Closing the back of a mains-powered instrument, this panel carries its inlet and fan and lets cooling air through while keeping fingers out; 150 are made a year, for rooms of 15 to 35 °C. With x from the middle as seen from the front and z from the bench, the covers it closes are 250 mm wide, start at z 15 and end at z 561 with 50 mm top corners, and their flanges have M4 nuts at x ±111, z 60, 270 and 480 and at x ±40, z 547. A snap-in inlet needs an opening of 31.5 x 27.5 mm at x -60, z 100 in sheet of 2 mm, a 60 mm fan with screw holes on a 50 mm square sits inside at x 0, z 500, the power supply's warm area begins near z 175, and an M4 earth stud is wanted beside the inlet.

Everything here is an outline or a hole in one flat sheet, so it is laser cut from 2 mm 5052-H32 without a bend, then painted. The inlet's snaps ask for 2 mm as well. The outline repeats that of the covers, 250 x 546 mm, and hides their rear edges.

Air enters low and leaves high. Fifteen slots of 50 x 4 mm round z 175 give about 29 cm², three times the 10 cm² of the six slots of 42 x 4 mm in front of the fan, so the intake doesn't throttle it. All slots are 4 mm wide, too narrow for a finger.

Eight 4.5 mm holes take the M4 screws, and four of 5.3 mm take the fan's tapping screws.

The earth stud is pressed into a 4.05 mm hole at x -60, z 65, just below the inlet. The paint is masked there, so the panel has a bare earth contact of its own.

The part in CadQuery (millimetres):

```python
"""Rear panel."""

import cadquery as cq

HALF_W = 125
TOP_Z = 561
BOTTOM_Z = 15
SHEET = 2
TOP_R = 50
FAN_Z, INLET, INLET_AT = 500, (31.5, 27.5), (-60, 100)
CLEARANCE = {4: 4.5, 4.8: 5.3}


def both(x, others):
    return [(s * x, v) for s in (-1, 1) for v in others]


SIDE_NUTS, TOP_NUTS = both(HALF_W - 14, (60, 270, 480)), both(40, [TOP_Z - 14])
FAN_SCREWS = both(25, (FAN_Z - 25, FAN_Z + 25))
REAR_STUD = (-60, 65)


def holes(places, d):
    """Round holes through the sheet, one at each place."""
    return cq.Workplane("XY").pushPoints(places).circle(d / 2).extrude(SHEET)


panel = (
    cq.Workplane("XY", origin=(0, BOTTOM_Z, 0))
    .box(2 * HALF_W, TOP_Z - BOTTOM_Z, SHEET, centered=(True, False, False))
    .edges("|Z and >Y")
    .fillet(TOP_R)
)

# The panel is drawn from behind, so x changes sign
inlet = (
    cq.Workplane("XY", origin=(-INLET_AT[0], INLET_AT[1], 0))
    .rect(*INLET)
    .extrude(SHEET)
)
fan_slots = (
    cq.Workplane("XY", origin=(0, FAN_Z, 0))
    .rarray(1, 7, 1, 6)
    .slot2D(42, 4)
    .extrude(SHEET)
)
vent_slots = (
    cq.Workplane("XY", origin=(0, 175, 0))
    .rarray(60, 9, 3, 5)
    .slot2D(50, 4)
    .extrude(SHEET)
)

result = (
    panel.cut(inlet)
    .cut(fan_slots)
    .cut(vent_slots)
    .cut(holes(SIDE_NUTS + TOP_NUTS, CLEARANCE[4]))
    .cut(holes(FAN_SCREWS, CLEARANCE[4.8]))
    .cut(holes([(-REAR_STUD[0], REAR_STUD[1])], 4 + 0.05))
)
```
